Where nine cables rise out of a robot's turning base, a round rubber grip holds them so that their twist stays below it. I need the piece that holds this grip. Datum is the turning axis. The grip is centred there, 12 mm long, and made to be pressed into a 56 mm hole. Two hexagon spacers with M6 threads stand at (−47, 30) and (−47, −24), their tops level. A motor's flat side lies at y = −36.5 and must not be touched. The load is only the cables' weight and twist, a few tens of newtons. The place is open to dust and some splashed water. We build 1,500 robots a year, one piece each.

All supports lie in one plane and the load is small, so a flat plate does the job: 4 mm mild steel, laser cut and zinc plated, with no bend or machining.

The 56 mm hole takes the rubber grip, which stands out on both sides of the plate. The ring round it is 5 mm wide. Its outer radius of 33 mm leaves 3.5 mm to the motor.

Both spacers stand on the same side of the cables, so the ring is held like a bracket. Straight tangents run from it to an 8 mm radius round each screw hole; the plate therefore stays at least 66 mm wide between the grip's hole and the screws, where it bends most. The holes are 6.6 mm for M6.

CAD program (CadQuery, mm):

```python
"""Harness plate."""

import math
import cadquery as cq


def outline(*hubs):
    """A closed wire of lines and tangent arcs, anticlockwise round hubs (u, v, radius)."""
    def normal(a, b):
        du, dv = b[0] - a[0], b[1] - a[1]
        return math.atan2(dv, du) - math.asin((b[2] - a[2]) / math.hypot(du, dv)) - math.pi / 2

    def rim(hub, angle):
        u, v, r = hub
        return u + r * math.cos(angle), v + r * math.sin(angle)

    normals = [normal(a, b) for a, b in zip(hubs, hubs[1:] + hubs[:1])]
    wire = cq.Workplane("XY").moveTo(*rim(hubs[-1], normals[-1]))
    for k, hub in enumerate(hubs):
        start, end = normals[k - 1], normals[k]
        middle = start + (end - start) % (2 * math.pi) / 2
        wire = wire.lineTo(*rim(hub, start)).threePointArc(rim(hub, middle), rim(hub, end))
    return wire.close()


HARNESS_POSTS = [(-47, 30), (-47, -24)]
PANEL = 4
GRIP_D = 56

result = (
    outline((0, 0, 33), *[(u, v, 8) for u, v in HARNESS_POSTS])
    .extrude(PANEL)
    .faces(">Z").workplane(origin=(0, 0, 0))
    .hole(GRIP_D)
    .pushPoints(HARNESS_POSTS)
    .hole(6.6)
)
```
